- The stationary half of an AC magnet that closes a contactor. It must hold without chatter and let go when the coil is off.
- Datum: outer pole faces, and the axis of the centre leg.
- The moving half has a 10 x 10 mm centre pole and two outer poles, 12.5 to 18.5 mm from the axis, all 10 mm thick.
- Coil: 1,200 turns, 36 V, 50 Hz. Its former has a 10.4 mm square bore at the tightest, reaches 12 mm from the axis and ends 11.5 mm behind the poles.
- Two case keys, 1.5 mm thick, reach in to 17.6 mm from the axis. Their rear faces are 13.6 mm behind the poles and stop the core moving forwards.
- A rubber cushion, 1.25 mm when squeezed, pushes on the back. It rests on a ramp on the case wall, 19.25 mm behind the poles; the wall itself is 19.8 mm behind them.
- Each outer pole holds a copper ring whose bar, 1.2 wide and 1.5 thick, lies 13.8 to 15 mm from the axis, below the pole face.
- 500,000 closings; 300,000 cores a year.

Alternating flux calls for thin sheets, so I stamp 0.5 mm electrical steel and rivet a 10 mm stack with four 1.6 mm rivets. The pole faces are ground last.

Flux density in the centre leg is 36 / (4.44 x 50 x 1,200 x 0.0001) = 1.35 T. Each outer leg carries half of it through 6 mm. Beside a 1.7 mm rivet hole 4.3 mm is left, giving 1.35 x 5 / 4.3 = 1.57 T. The yoke is 6.5 mm, for a total length of 18 mm.

The centre leg is 0.15 mm short. The outer poles meet, and the remaining gap keeps residual magnetism from holding the magnet shut.

Slots 1.4 mm wide and 1.8 mm deep take the rings. A 0.3 mm undercut at the bottom gives staked copper something to grip. Notches 1 mm deep in the outer edges fit over the case keys.

CAD program (CadQuery, mm):

```python
"""Fixed core."""

import cadquery as cq

STACK = 10
E_LENGTH = 18
YOKE = 6.5
CENTRE_LEG, OUTER_LEG, CENTRE_GAP = 10, (12.5, 18.5), 0.15  # the outer poles meet; the centre gap keeps the armature from sticking
RIVET_D = 1.6
RIVETS = [(x, z) for x in (3.2, 12.5) for z in (15.5, -15.5)]
KEYWAY_X, KEYWAY_Z = (4.4, 6.3), 17.5
RING_Z = 13.8
RING_BAR = 1.2
RING_X = E_LENGTH - 1.8
BEAD_T, BEAD_Z = 0.6, (RING_Z, RING_Z + RING_BAR + 0.4)


def block(x, z):
    """A pair of blocks over x and z, as deep as the stack and mirrored in z."""
    return (
        cq.Workplane("XZ")
        .pushPoints([(sum(x) / 2, k * sum(z) / 2) for k in (1, -1)])
        .rect(x[1] - x[0], z[1] - z[0])
        .extrude(STACK / 2, both=True)
    )


def e_stack(centre_gap=0):
    """An E-shaped stack with its back on x = 0 and its legs toward +x."""
    on_back = (False, True, True)
    window = cq.Workplane().box(E_LENGTH, STACK, 2 * OUTER_LEG[0], centered=on_back).translate((YOKE, 0, 0))
    centre_leg = cq.Workplane().box(E_LENGTH - centre_gap, STACK, CENTRE_LEG, centered=on_back)
    rivets = cq.Workplane("XZ").pushPoints(RIVETS).circle(RIVET_D / 2 + 0.05).extrude(STACK / 2, both=True)
    return (
        cq.Workplane()
        .box(E_LENGTH, STACK, 2 * OUTER_LEG[1], centered=on_back)
        .edges("|Y and <X")
        .fillet(1.5)
        .cut(window)
        .union(centre_leg)
        .cut(rivets)
    )


core = e_stack(CENTRE_GAP)
# Notches for the base's keys
core = core.cut(block(KEYWAY_X, (KEYWAY_Z, OUTER_LEG[1])))
# Undercut slots for the shading rings
core = core.cut(block((RING_X, E_LENGTH), (RING_Z - 0.1, RING_Z + RING_BAR + 0.1)))
core = core.cut(block((RING_X, RING_X + BEAD_T), BEAD_Z))

result = core
```
